This part stands on a wooden base, holds a hobby servo upright and supports the bearing of a turning head. Datum: the axis at the sole, x toward the servo's short end.

- Servo: case 40.4 x 20, middle at x -10.1; ears 54.5 long, underside at z 24.1, on grommets and eyelets that reach 1.55 lower. Screws 2.2 mm at x 14.65 and -34.85, y ±5. The lead leaves the short end at z 1.4 and bends there; its plug is 7.6 x 2.5.
- Bearing: 37 mm outside, underside at z 40.2. A hub with a circlip turns below it, within radius 16.4 and down to z 37.2.
- Bearing cap, 56 across: M3 screws on radius 23.2 at 55, 125, 235 and 305 degrees.
- Base: M4 screws from below on radius 20, same angles, 8 mm deep. The servo's case reaches down to z -2.6, into a well in the wood, 43.4 x 22 and 4.5 deep, with its middle at x -10.1.

The head weighs 10 N, and a hand may press on it with 50 N at 43 mm from the axis, which tilts the bearing with 2.2 N m. About the axis the foot carries 2 N m. The servo gets warm. Two a year.

A warm servo rules out PLA, so the foot is printed in PETG, on its sole, with thick walls round the screws.

The body is a cone, 51 mm at the sole and 56 at the top to match the cap. A 28 mm wide tail reaches x -39 and gives the servo's far screws solid material; 8 mm fillets blend it in. The servo's window is 41.2 x 20.8, so the case floats on its grommets without touching. The ears' seat lies at z 22.55, which puts their underside at 24.1.

The top, at z 41.2, takes the bearing's lowest 1 mm in two arcs of a 37.2 mm recess, one on each side of the servo's seat. That centres the cap. A bore of 34.5 below it leaves 1 mm under the turning parts.

The lead drops down a slot and leaves by an 11 mm wide tunnel that passes its plug. The tunnel's roof slopes at 45 degrees to a flat only 4.4 mm wide, so it prints without support. Heat-set inserts take the M3 and M4 screws, which would strip threads in plastic.

CAD program (build123d, mm):

```python
"""Foot."""

import math
from build123d import *

PUSH = 0.2
INSERT_WALL = 0.5
TAPPING_PILOT = 1.9  # for 2.2 mm tapping screws
LEAD_IN = 0.4
SERVO_L, SERVO_W = 40.4, 20
SERVO_UP = 10
SERVO_NEAR = 10.1  # from the axis to the nearer end
SERVO_MID = SERVO_NEAR - SERVO_L / 2
SERVO_EARS = 54.5
SERVO_HOLES = [(SERVO_MID + x, y) for x in (-24.75, 24.75) for y in (-5, 5)]
SERVO_BOSS_H = 1.6
SPLINE_H = 3.8
HORN_WEB = 1.7
HORN_TOP = SERVO_UP + SERVO_BOSS_H + SPLINE_H + HORN_WEB
SERVO_FLOAT = 0.4
MOUNT_T = 1.25
EYELET_T = 0.3
FOOT_SOLE_D, FOOT_D, FOOT_H = 51, 56, 41.2
FOOT_TAIL, FOOT_TAIL_W, FOOT_BLEND = 39, 28, 8
FOOT_BOLT_R, CAP_BOLT_R = 20, 23.2
FOOT_BOLT_ANGLES = (55, 125, 235, 305)
LEAD_SLOT, LEAD_TUNNEL = (6, 4.4), (11, 6)  # room for the servo's lead to bend, and a way out that its 7.6 x 2.5 socket passes
BEARING_D = 37
BEARING_SUNK = 1  # into the foot, where it centres the cap
CAP_OPENING = 34.5
CLIP_GROOVE_W = 1.3
CLIP_EDGE = 1.7
HUB_TAIL = CLIP_GROOVE_W + CLIP_EDGE  # the hub's heights count from the bearing's underside
HUB_POCKET_H = 2
HORN_FLOAT = 1  # between horn and hub, so that the servo's height doesn't count and its shaft carries no weight
EAR_H = FOOT_H - BEARING_SUNK + HUB_POCKET_H - HORN_FLOAT - HORN_TOP
MOUNT_H = EAR_H - MOUNT_T - EYELET_T
UP = (Align.CENTER, Align.CENTER, Align.MIN)
DOWN = (Align.CENTER, Align.CENTER, Align.MAX)
CUT = Mode.SUBTRACT


def polar(radius, angles):
    return [(radius * math.cos(math.radians(a)), radius * math.sin(math.radians(a))) for a in angles]


def block(xs, ys, zs, mode=Mode.ADD):
    """A box between the given limits."""
    with Locations((sum(xs) / 2, sum(ys) / 2, sum(zs) / 2)):
        Box(abs(xs[1] - xs[0]), abs(ys[1] - ys[0]), abs(zs[1] - zs[0]), mode=mode)


def insert_hole(d, depth):
    """Seat of a heat-set insert, down from the current locations."""
    Cylinder(d / 2 + INSERT_WALL, depth, align=DOWN, mode=CUT)


FOOT_BOLTS = polar(FOOT_BOLT_R, FOOT_BOLT_ANGLES)
CAP_BOLTS = polar(CAP_BOLT_R, FOOT_BOLT_ANGLES)

with BuildPart() as foot:
    Cone(FOOT_SOLE_D / 2, FOOT_D / 2, FOOT_H, align=UP)
    with BuildSketch():
        with Locations((-FOOT_TAIL / 2, 0)):
            RectangleRounded(FOOT_TAIL, FOOT_TAIL_W, 1.5)
    extrude(amount=FOOT_H)
    fillet(foot.edges().filter_by_position(Axis.Z, 1, FOOT_H - 1).filter_by_position(Axis.X, -FOOT_D / 2, 0), FOOT_BLEND)
    with Locations((0, 0, FOOT_H)):  # seat of the 6805's outer ring, and room for the hub's circlip
        CounterBoreHole(CAP_OPENING / 2, (BEARING_D + PUSH) / 2, BEARING_SUNK, BEARING_SUNK + HUB_TAIL + 1)
        Cone((BEARING_D + PUSH) / 2, (BEARING_D + PUSH) / 2 + LEAD_IN, LEAD_IN, align=DOWN, mode=CUT)
    with Locations((SERVO_MID, 0)):
        Box(SERVO_L + 2 * SERVO_FLOAT, SERVO_W + 2 * SERVO_FLOAT, FOOT_H, align=UP, mode=CUT)  # window for a standard servo
    block((-FOOT_TAIL, SERVO_MID + SERVO_EARS / 2 + 2.5), (-SERVO_W / 2 - 1, SERVO_W / 2 + 1), (MOUNT_H, FOOT_H), CUT)  # seat of the ears
    with BuildSketch(Plane.XY.offset(MOUNT_H)):
        with Locations((SERVO_MID, 0)):
            Rectangle(SERVO_L + 2 * (SERVO_FLOAT + LEAD_IN), SERVO_W + 2 * (SERVO_FLOAT + LEAD_IN))
    extrude(amount=-LEAD_IN, taper=45, mode=CUT)
    block((0, SERVO_NEAR + LEAD_SLOT[0]), (-LEAD_SLOT[1] / 2, LEAD_SLOT[1] / 2), (0, MOUNT_H), CUT)  # the lead slides down here
    with BuildSketch(Plane.YZ):  # and leaves here, socket first
        half, high = LEAD_TUNNEL[0] / 2, LEAD_TUNNEL[1]
        Polygon((half, 0), (half, high), (LEAD_SLOT[1] / 2, high + half - LEAD_SLOT[1] / 2), (0, high + half - LEAD_SLOT[1] / 2), (0, 0), align=None)
        mirror(about=Plane.YZ)
    extrude(amount=FOOT_D / 2, mode=CUT)
    with Locations(*[(x, y, MOUNT_H) for x, y in SERVO_HOLES]):
        Hole(TAPPING_PILOT / 2, 9.5)
    with Locations(*[(x, y, FOOT_H) for x, y in CAP_BOLTS]):
        insert_hole(3, 10)
    with Locations(*[Location((x, y, 0), (180, 0, 0)) for x, y in FOOT_BOLTS]):
        insert_hole(4, 10)

result = foot.part
```
